At the back of a rotary table's motor, one part has to hold the shaft's tail bearing, the brake and the encoder's bracket. Take the stator's rear face as datum. The stator is 135 mm across, in a housing bore of the same size, and has eight M4 threads on 127 mm. The rotor ends 10 mm in front of the datum, and its screw heads, 58 mm apart inside, reach to 6 mm in front.

The 25 x 47 x 12 mm bearing begins 3 mm in front of the datum, with a 1 mm wave washer before it, and must float 0.5 mm. The brake, 90 mm across with four M4 on 80 mm, seats 9.5 mm behind the datum and reacts 9 N m; the bracket seats at 8 mm. Motor leads up to 7.5 mm thick pass 54 mm above the axis, between 0 and 12 mm to the right as seen from the front. The bearing pushes with up to 270 N. We build 200 a year, and the space is dry.

Bearing seat, brake seat and both pilots must share one axis, so the carrier is turned from 6061 with all of them cut in one chucking; then it is drilled and notched.

Its rim is 8 mm thick and 134.7 mm across, 0.3 mm smaller than the housing's bore. That play lets the tail bearing centre the carrier on the shaft before the eight screws are tightened. A fixed pilot here would force the shaft against its front bearing.

A boss of 56 mm reaches 6 mm into the stator, as far as the ends of the rotor's screw heads, and is 1 mm smaller all round than the circle inside them. It brings the bearing forward and so saves length. The 47 mm seat is 13.5 mm deep behind a 2 mm lip: 1 for the wave washer, 12 for the bearing and 0.5 to float.

A hub of 93.88 mm guides the bracket's 94 mm bore with 0.12 mm of play; two dowels then locate the bracket and four M4 hold it, all on 106 mm. A notch 24 mm wide lets the motor's leads through.

CAD program (CadQuery, mm):

```python
"""Rear carrier.

The origin is on the axis, in the boss's front face, 6 mm in front of the stator's rear face.
Y points to the rear, Z up, and X to the right as seen from the front.
Only STATOR_Y, CARRIER_Y, TAIL_Y and BRAKE_Y count from the front cover's front face.
"""

from math import cos, radians, sin
import cadquery as cq

LEAD_IN = 0.5
WIDE_PILOT_PLAY = 0.12
SETTING_PLAY = 0.3  # comes off the pilots of pieces that are trued before their screws are tightened
CLEAR = {2.5: 2.9, 3: 3.4, 4: 4.5, 5: 5.5}  # ISO 273 medium


def stepped(start, *steps, bore=False, edge=LEAD_IN):
    """The (radius, y) outline of diameters that each end at a y, with a lead-in on every proud corner."""
    way, points = (1 if bore else -1), []
    for k, (d, end) in enumerate(steps):
        r = d / 2
        before, after = (steps[j][0] / 2 if 0 <= j < len(steps) else r + way * 2 for j in (k - 1, k + 1))
        first, last = (min(edge, max(way * (other - r), 0)) * bool(d) for other in (before, after))
        points += [(r + way * first, start), (r, start + first), (r, end - last), (r + way * last, end)]
        start = end
    return list(dict.fromkeys(points))


COVER_T = 40
STATOR_D = 135
STATOR_L = 76
STATOR_PCD = 127
TAIL_D = 47
TAIL_W = 12
WAVE_H = 1
TAIL_FLOAT = 0.5
DOWEL_D = 5
DOWEL_GRIP = 0.025
HALF_STEP = 22.5  # between the holes of a circle of eight
SHOULDER_L = 16
STATOR_Y = COVER_T + SHOULDER_L
CARRIER_BOSS_D, CARRIER_BOSS, CARRIER_RIM, CARRIER_HUB_D, CARRIER_LIP_D, CARRIER_LIP = 56, 6, 8, 94, 41, 2
CARRIER_Y = STATOR_Y + STATOR_L - CARRIER_BOSS
TAIL_Y = CARRIER_Y + CARRIER_LIP + WAVE_H
BRAKE_Y = TAIL_Y + TAIL_W + TAIL_FLOAT
BRAKE_D = 90
BRAKE_PCD = 80
BRAKE_PILOT = 2
CARRIER_SEAT = BRAKE_Y - CARRIER_Y
CARRIER_L = CARRIER_SEAT + BRAKE_PILOT
CARRIER_OUTSIDE = stepped(0, (CARRIER_BOSS_D, CARRIER_BOSS), (STATOR_D - SETTING_PLAY, CARRIER_BOSS + CARRIER_RIM), (CARRIER_HUB_D - WIDE_PILOT_PLAY, CARRIER_L))
CARRIER_INSIDE = stepped(0, (CARRIER_LIP_D, CARRIER_LIP), (TAIL_D, CARRIER_SEAT), (BRAKE_D, CARRIER_L), bore=True)
LEAD_WAY_X, LEAD_WAY_W, LEAD_WAY_R, LEAD_WAY_Z = 6, 24, 4, 49.5  # the motor's leads lie in a notch of the carrier, and on a flat of the bracket
BRACKET_PCD = 106
BRACKET_ANGLES = (0, 180 - HALF_STEP)
BRACKET_DOWELS = [(BRACKET_PCD / 2 * cos(radians(angle)), BRACKET_PCD / 2 * sin(radians(angle))) for angle in BRACKET_ANGLES]


def across(y):
    """The plane square to the axis at y, looking to the front; its x and y are the piece's x and z."""
    return cq.Workplane("XZ", origin=(0, y, 0))


rim = CARRIER_BOSS + CARRIER_RIM
lead_way = (
    across(rim)
    .center(LEAD_WAY_X, LEAD_WAY_Z + LEAD_WAY_W / 2)
    .rect(LEAD_WAY_W, LEAD_WAY_W)
    .extrude(CARRIER_RIM)
    .edges("|Y")
    .fillet(LEAD_WAY_R)
)
carrier = (
    cq.Workplane("XY")
    .polyline(CARRIER_OUTSIDE + CARRIER_INSIDE[::-1])
    .close()
    .revolve(360, (0, 0, 0), (0, 1, 0))
    .copyWorkplane(across(rim))
    .polarArray(STATOR_PCD / 2, HALF_STEP, 360, 8)
    .circle(CLEAR[4] / 2)
    .cutBlind(CARRIER_RIM)
    .copyWorkplane(across(CARRIER_SEAT))
    .polarArray(BRAKE_PCD / 2, 45, 360, 4)
    .circle(4 / 2)
    .cutBlind(CARRIER_SEAT - CARRIER_BOSS)
    .copyWorkplane(across(rim))
    .polarArray(BRACKET_PCD / 2, 45, 360, 4)
    .circle(4 / 2)
    .cutBlind(CARRIER_RIM)
    .copyWorkplane(across(rim))
    .pushPoints(BRACKET_DOWELS)
    .circle((DOWEL_D - DOWEL_GRIP) / 2)
    .cutBlind(CARRIER_RIM)
    .cut(lead_way)
)

result = carrier
```
